Two hundred drones a year need a lower end that shrouds a turning camera ball and leaves its view open to front, rear and below. Datum: the upright axis, Z from the ground.

- Ball: 62 mm sphere cut to 45.2 mm wide, turning ±90° about X at Z 22. It stands on the ground and is lowered in from above.
- Two pivot brackets beside it, x ±24 to ±28.5, within y ±14.3, come in with the ball and carry its landing loads. Each has two 3 mm thick pads, Z 52 to 55, at (±29.2, ±17.6).
- Frame above, flat at Z 55, except between the cheeks: there, within x ±22.9 and y ±16, its floor hangs down to Z 54, and a rib along the floor's front and rear edges, y ±15 to ±16, to Z 51. M1.6 × 8 screws go up through nose and pads into it, and must clamp the pads.
- Camera and servo leads rise beside the left bracket, at x −31 to −33.
- The battery cover, 38.2 mm inside radius, slides off downward over this piece.

The brackets take the landings, so the nose is a light shroud that also clamps them. It is powder-printed in PA12, upright, with a 0.9 mm skin. Its cheeks are hollow and open at the top, for brackets, leads and loose powder.

Outside it swells from radius 26 at the ground to 38 at Z 55, so the cover passes over it. Front and rear are cut away to leave two cheeks. Their lower ends are rounded at 21.4 mm about the tilt axis and stop 0.6 mm off the ground, so only the ball stands.

The cheeks are 46.6 mm apart, 0.7 mm clear of the ball on each side, and the arch over it has a radius of 32 mm, 1 mm clear. The cheeks' edges are relieved so that the ball's rims clear them too.

Four posts end at Z 52, under the pads. Each screw head seats at Z 50 in a 3.8 mm bore. The 2.0 mm holes allow for scatter between prints.

CAD program (FreeCAD, mm):

```python
"""Nose. The ball is lowered in from above with its brackets, whose pads the four screws clamp to the frame."""

import math

import FreeCAD as App
import Part
from FreeCAD import Vector

R = 39.5  # radius of the aircraft's body; here it only makes the cutting shapes large enough
WALL = 1.0
SKIN = 0.9
EDGE = 0.3  # clearance on each side of the brackets
M16_COARSE = 2.0  # ISO 273 coarse, for the screws of the battery frame: two prints scatter by up to 0.36 between them
NOSE_TOP_Z = 55
NOSE = ((26, 0), (34.5, 27.5), (38, NOSE_TOP_Z))
TILT_Z = 22
CHEEK_GAP, CHEEK_R, CAVITY_R = 46.6, 21.4, 32
CHEEK_LIP_R = 2  # where the cheeks' edges run into the arch over the ball
ARCH_KNEE_Z, ARCH_TOP, ARCH_BLEND = 26.4, (40, 51), 13.5
NOSE_SCREW, NOSE_SEAT_Z, NOSE_BORE = (29.2, 17.6), 50, 3.8
BRACKET_HALF = 14.3
BRACKET_PAD = (5.4, 3)


def block(x, y, z):
    """A box between two values of each coordinate."""
    return Part.makeBox(abs(x[1] - x[0]), abs(y[1] - y[0]), abs(z[1] - z[0]), Vector(min(x), min(y), min(z)))


def both(half):
    return (-half, half)


NOSE_SPOTS = [(sx * NOSE_SCREW[0], sy * NOSE_SCREW[1]) for sx in (1, -1) for sy in (-1, 1)]


def nose_form(inset):
    """The ogive, cut back in front and behind to two round-ended cheeks."""
    cheek, (far, high) = CHEEK_R - inset, ARCH_TOP
    side = [(cheek, TILT_Z), (cheek, ARCH_KNEE_Z + 0.4 * inset), (far, high + 1.5 * inset), (far, NOSE_TOP_Z + 2)]

    points = [Vector(r - inset, 0, z) for r, z in NOSE]
    flank = Part.Arc(*points).toShape()
    inner = Part.makePolygon([points[2], Vector(0, 0, NOSE_TOP_Z), Vector(0, 0, 0), points[0]])
    ogive = Part.Face(Part.Wire([flank, inner])).revolve(Vector(0, 0, 0), Vector(0, 0, 1), 360)

    x = -(R + 1)
    outline = Part.makePolygon([Vector(x, y, z) for y, z in side + [(-y, z) for y, z in side[::-1]]])
    end = Part.Arc(Vector(x, -cheek, TILT_Z), Vector(x, 0, TILT_Z - cheek), Vector(x, cheek, TILT_Z)).toShape()
    arch = Part.Face(Part.Wire([outline, end])).extrude(Vector(2 * (R + 1), 0, 0))
    knees = [e for e in arch.Edges
             if abs(e.CenterOfMass.x) < 0.01 and abs(e.CenterOfMass.z - side[1][1]) < 0.01]
    arch = arch.makeFillet(ARCH_BLEND * 0.85, knees)
    return ogive.common(arch)


cheek, slot = CHEEK_GAP / 2, BRACKET_HALF + EDGE

room = nose_form(SKIN)
for sx in (-1, 1):
    room = room.cut(block((sx * (cheek - 3), sx * (cheek + WALL)), both(CAVITY_R - 7), (0, NOSE_TOP_Z)))
for x, y in NOSE_SPOTS:
    room = room.cut(Part.makeCylinder(NOSE_BORE / 2 + 0.9, NOSE_TOP_Z - BRACKET_PAD[1], Vector(x, y, 0)))

# the cheeks' edges keep the cheeks' own gap from the rims of the ball
lip_x = cheek - CHEEK_LIP_R
lip_depth = math.sqrt((CAVITY_R - CHEEK_LIP_R) ** 2 - lip_x ** 2)
turn = math.atan2(lip_depth, lip_x)
right = [Vector(lip_x + CHEEK_LIP_R * math.cos(t), 0, TILT_Z - lip_depth - CHEEK_LIP_R * math.sin(t))
         for t in (0, turn / 2, turn)]
left = [Vector(-p.x, 0, p.z) for p in right]
profile = Part.Wire([
    Part.Arc(*right).toShape(),
    Part.Arc(right[2], Vector(0, 0, TILT_Z - CAVITY_R), left[2]).toShape(),
    Part.Arc(*left[::-1]).toShape(),
    Part.makePolygon([left[0], Vector(-cheek, 0, TILT_Z), Vector(cheek, 0, TILT_Z), right[0]]),
])
sweep_room = Part.Face(profile).revolve(Vector(0, 0, TILT_Z), Vector(1, 0, 0), 360)

well = Part.makeCylinder(CAVITY_R, NOSE_TOP_Z).common(block(both(cheek), both(R), (0, NOSE_TOP_Z)))
well = well.makeFillet(8, [e for e in well.Edges if e.BoundBox.ZLength > 1])

# way of the ball's pivots and the brackets, behind the ball's sides
x = -(cheek + WALL)
sides = Part.makePolygon([
    Vector(x, slot, TILT_Z),
    Vector(x, slot, TILT_Z + NOSE_TOP_Z),
    Vector(x, -slot, TILT_Z + NOSE_TOP_Z),
    Vector(x, -slot, TILT_Z),
])
bottom = Part.Arc(Vector(x, -slot, TILT_Z), Vector(x, 0, TILT_Z - slot), Vector(x, slot, TILT_Z)).toShape()
way = Part.Face(Part.Wire([sides, bottom])).extrude(Vector(2 * (cheek + WALL), 0, 0))

nose = nose_form(0)
for tool in (room, well, sweep_room, way):
    nose = nose.cut(tool)
for x, y in NOSE_SPOTS:
    nose = nose.cut(Part.makeCylinder(NOSE_BORE / 2, NOSE_SEAT_Z, Vector(x, y, 0)))
    nose = nose.cut(Part.makeCylinder(M16_COARSE / 2, NOSE_TOP_Z - NOSE_SEAT_Z, Vector(x, y, NOSE_SEAT_Z)))

result = nose.removeSplitter()
Part.show(result)
```
